- Catches metal vapour from the arc in a 12 kV vacuum switch, so that the ceramic tube stays insulating. It floats electrically.
- It hangs on a rib in the tube, whose underside is z = 0 and top z = 6. The rib's bore is 69 mm, the tube's 76 mm. The shield enters from below.
- Contacts 54 mm across part between z = −34.6 and −25.6. Keep 9 mm from them; the lower one's back is at z = −56.6.
- A moving steel cup, 52.2 mm across, runs up through the rib. Keep at least 6 mm from it.
- A live screen below has its rounded top at z = −75; keep 8 mm.
- The contacts are put in after the shield, from both ends.
- Impulse voltage is 75 kV, so no cut edge may face the field.
- 20,000 a year.

Copper spreads the arc's heat, and when soft it can be rolled in place, so the shield is 1 mm OFHC drawn as a stepped cup and trimmed open.

Its 72 mm bore gives 9 mm round the contacts. The upper part narrows to a neck 66 mm inside and 68 mm outside, which passes the rib with 0.5 mm to spare and stays 6.9 mm off the moving cup. The shoulder below the neck stops under the rib. A bead, 74 mm across, is then rolled out over the top, so the shield is held without a joint in the ceramic.

Both ends are curled to R2, with the cut edges hidden in the curls. The upper curl turns outward and is also made after fitting, as it could not pass the rib. The lower end tapers in at 15° and curls inward, which takes it nearly 3 mm off the ceramic. It still leaves a 62 mm opening for the contacts, and 9.7 mm to the screen below.

CAD program (build123d, mm):

```python
"""Main shield. Its shoulder lies under the envelope's rib at z = 0, and a bead is rolled out over the rib after fitting."""

from build123d import *

GAP = 9
RIB_H = 6
SHIELD_T, SHIELD_CURL, CURL_ANGLE = 1, 2, 270
SHIELD_BELLY, SHIELD_NECK = 56.5, 12  # under and over the rib
SHIELD_TAPER, TAPER_ANGLE = 7, 15  # keeps the lower rim off the ceramic
CONTACT_D = 54
SHIELD_BORE = CONTACT_D + 2 * GAP


def sheet_ring(middle, thickness):
    """A drawn shell: the middle line of its sheet, thickened and revolved."""
    with BuildPart() as ring:
        with BuildSketch(Plane.XZ):
            trace(middle, thickness)
        revolve(axis=Axis.Z)
    return ring.part


wall, bend = (SHIELD_BORE + SHIELD_T) / 2, SHIELD_CURL - SHIELD_T / 2
with BuildLine() as middle:
    taper = JernArc((wall, -SHIELD_BELLY), (0, -1), bend, -TAPER_ANGLE)
    taper = PolarLine(taper @ 1, SHIELD_TAPER, direction=taper % 1)
    JernArc(taper @ 1, taper % 1, bend, -CURL_ANGLE)  # lower rim
    at = Vector(wall, -SHIELD_BELLY)
    for z, turns in ((-SHIELD_CURL, (90, -90)),  # shoulder
                     (RIB_H + SHIELD_T - SHIELD_CURL, (-90, 180, -90)),  # bead
                     (RIB_H + SHIELD_NECK - SHIELD_CURL, (-CURL_ANGLE,))):  # upper rim
        edge = Line(at, (at.X, z))
        for turn in turns:
            edge = JernArc(edge @ 1, edge % 1, bend, turn)
        at = edge @ 1

result = sheet_ring(middle.line, SHIELD_T)
```
